Turned by a gloved hand, this ring draws a plug into its watertight socket and holds it there.

- Datum: front face of the plug's flange; forward is toward the socket.
- Flange: 101 mm across, 10 mm thick. Two opposite notches, at least 39° wide, go down to radius 43.25 mm. The ring comes on from behind and pulls on the flange's back.
- Socket: two ramps round a body 85 mm across, entered through gaps. When tight they bear 15.5 mm ahead of the datum. A quarter turn at most.
- Body behind the flange: 86.5 mm at most. A 92 mm stop on the handle, which is screwed on after the ring, stands 21.5 mm behind the flange's back; the ring must slide between the two.
- Room: 125 mm across.
- Outdoors, dropped often; 30,000 a year.

The grip length follows from the stack: 4.5 mm lug, 15.5 mm to the flange, 10 mm of flange and a 3 mm lip make 33 mm. The ring is injection moulded in PA6, which is tough and slides on the socket's ramps.

The bore is 104 mm at the front and runs free over the flange. The lip's bore, 87.1 mm, clears the body but catches both the flange and the stop, leaving 18.5 mm of slide.

Two lugs, 28° wide, pass the notches and leave 87.5 mm between them. Their backs slope away at both ends to lead onto the ramps. Two pockets in each front keep the section thin.

The lugs' backs face the lip, so a window through the lip behind each lug lets the mould form them without a slide. Twelve ribs, out to 113 mm, and a front band give the hand its grip.

The part in CadQuery (millimetres):

```python
"""Bayonet ring.

z = 0 is the ring's front, 20 mm ahead of the flange's front face when tight; z points backward, away from the socket.
"""

from math import cos, hypot, radians, sin, tan
import cadquery as cq

DRAFT = 0.6
SLOPE = tan(radians(DRAFT))
WALL = 3
PLAY = 0.3
SOCKET_R = 43.25
RING_L, RING_BORE_R, RING_FRONT_R, RING_BACK_R = 33, 52, 55, 54.3
RING_BAND_R, RING_BAND_L = 55.8, 4.5
RIBS, RING_RIB_R, RING_RIB_W = 12, 56.5, (3.8, 2.8)
LUG_R, LUG_T, LUG_ARC, LUG_BLEND = 43.75, 4.5, 28, 1
LUG_POCKET_R, LUG_POCKET_ARC, LUG_POCKET_TURN, LUG_POCKET_DEPTH = (45.6, 49.6), 10, 6.7, 2
LEAD_IN_L, LEAD_IN_H = 8, 1.7  # on the back of each lug
LIP_R = SOCKET_R + PLAY


def turned(*corners):
    """A solid turned about Z from (r, z) corners."""
    return cq.Workplane("XZ").polyline(corners).close().revolve(360, (0, 0, 0), (0, 1, 0))


def sectors(inner_r, outer_r, arc, turns, corner_r=0):
    """Sectors of a ring, one centred on each of the turns."""
    c, s = cos(radians(arc / 2)), sin(radians(arc / 2))
    sector = (
        cq.Sketch()
        .segment((inner_r * c, -inner_r * s), (outer_r * c, -outer_r * s))
        .arc((outer_r * c, -outer_r * s), (outer_r, 0), (outer_r * c, outer_r * s))
        .segment((outer_r * c, outer_r * s), (inner_r * c, inner_r * s))
        .arc((inner_r * c, inner_r * s), (inner_r, 0), (inner_r * c, -inner_r * s))
        .assemble()
    )
    if corner_r:
        sector = sector.vertices().fillet(corner_r).reset()
    return [sector.moved(cq.Location((0, 0, 0), (0, 0, 1), turn)) for turn in turns]


def forward(z):
    """The plane at z that faces forward, toward the socket."""
    return cq.Plane((0, 0, z), (1, 0, 0), (0, 0, -1))


def lug_windows():
    """The room behind each lug, which runs out through the ring's lip."""
    spread = (RING_L - LUG_T) * SLOPE
    return (
        cq.Workplane(forward(RING_L))
        .placeSketch(*sectors(LUG_R - 1, RING_BORE_R + spread, LUG_ARC + 4, (0, 180)))
        .extrude(RING_L - LUG_T + LEAD_IN_H, taper=DRAFT)
        .cut(lug_back())
    )


def lug_back():
    """A bar across the ring with the lugs' section: a lead-in at each end, for the socket's ramps."""
    half = RING_BORE_R * sin(radians(LUG_ARC / 2 + 3))
    return (
        cq.Workplane("YZ")
        .polyline([(-half, 0), (half, 0), (half, LUG_T - LEAD_IN_H), (half - LEAD_IN_L, LUG_T),
                   (LEAD_IN_L - half, LUG_T), (-half, LUG_T - LEAD_IN_H)])
        .close()
        .extrude(RING_RIB_R, both=True)
    )


lip_at = RING_L - WALL

rib_ends = [
    cq.Sketch().rect(2 * WALL, width).vertices().fillet(0.5).reset()
    .moved(cq.Location((RING_RIB_R - z * SLOPE - WALL, 0, z)))
    for z, width in zip((0, RING_L), RING_RIB_W)
]
rib = cq.Workplane("XY").placeSketch(*rib_ends).loft()
ribs = (
    cq.Workplane("XY")
    .polarArray(0, 0, 360, RIBS)
    .eachpoint(lambda loc: rib.val().moved(loc))
)

turns = [side + way * LUG_POCKET_TURN for side in (0, 180) for way in (-1, 1)]
pockets = (
    cq.Workplane("XY")
    .placeSketch(*sectors(*LUG_POCKET_R, LUG_POCKET_ARC, turns, 0.6))
    .extrude(LUG_POCKET_DEPTH, taper=2)
)
lugs = (
    cq.Workplane("XY")
    .placeSketch(*sectors(LUG_R, RING_BORE_R + 1, LUG_ARC, (0, 180)))
    .extrude(LUG_T)
    .intersect(lug_back())
    .cut(pockets)
)

bore = (
    turned((0, 0), (RING_BORE_R, 0), (RING_BORE_R - 0.6, lip_at), (LIP_R + 0.05, lip_at),
           (LIP_R, RING_L), (0, RING_L))
    .edges(cq.selectors.RadiusNthSelector(-2))
    .fillet(0.5)
)
ring = (
    turned((0, 0), (RING_BAND_R, 0), (RING_BAND_R - 0.1, RING_BAND_L), (RING_FRONT_R, RING_BAND_L),
           (RING_BACK_R, RING_L), (0, RING_L))
    .edges(">Z")
    .fillet(WALL)
    .union(ribs)
    .cut(bore)
    .union(lugs)
)


def at_lug_root(edge):
    """Whether an edge is an upright one between a lug's side and the bore."""
    middle = edge.Center()
    return (
        middle.z < LUG_T
        and abs(hypot(middle.x, middle.y) - RING_BORE_R) < 0.5
        and abs(edge.tangentAt(0.5).z) > 0.9
    )


ring = ring.edges().filter(at_lug_root).fillet(LUG_BLEND)
result = ring.cut(lug_windows())
```
